- Carries the rating data of a cabinet switch, on the upper side of its front nose.
- Nose: glass-filled nylon, 71.5 mm wide and 45 mm high, with 2 mm corner radii. It stands 18 mm out of the body's deck.
- Along the depth, the surface is flat from the deck to 17.2 mm, where the front edge begins to round.
- The nose passes a window 46 mm high in the cabinet's inner cover. The body is 72 mm wide, and other devices may stand directly against its sides.
- It is put on by hand once the body is closed and must stay on in a warm cabinet for the switch's life, also when wiped.
- 50,000 a year.

Little room is left round the nose: 1 mm in the window's height and 0.25 mm on each side before a neighbouring device. A self-adhesive film of 0.2 mm fits both, at 45.2 mm high and 71.9 mm wide. Polyester keeps its size in the warmth and stands wiping.

The label is a plain strip, cut on a steel-rule die, about 107 mm long when flat. It covers the upper side, bends round both 2 mm corners and runs down to 18.5 mm below the top on each side. That gives more space for data than the upper side alone. The long ends also hold the film at the bends, where a short flap would spring back and peel.

Its width is 16.5 mm. Placed 0.5 mm off the deck, it ends 0.2 mm before the front edge begins to round, so no edge stands up to be caught when the inner cover goes on.

CAD program (build123d, mm):

```python
"""Label."""

from build123d import *

NOSE_W = 71.5
NOSE_R = 2
LABEL_T, LABEL_W, LABEL_DROP = 0.2, 16.5, 18.5
LABEL_X = (NOSE_W + LABEL_T) / 2
LABEL_LINE = [(-LABEL_X, -LABEL_DROP), (-LABEL_X, LABEL_T / 2), (LABEL_X, LABEL_T / 2), (LABEL_X, -LABEL_DROP)]


def strip(plane, line, thickness, radius, width):
    """A strip bent along its middle line."""
    with BuildSketch(plane) as section:
        with BuildLine():
            FilletPolyline(line, radius=radius + thickness / 2)
        trace(line_width=thickness)
    extrude(section.sketch, width / 2, dir=plane.z_dir, both=True)


with BuildPart() as label:
    strip(Plane.XZ, LABEL_LINE, LABEL_T, NOSE_R, LABEL_W)

result = label.part
```
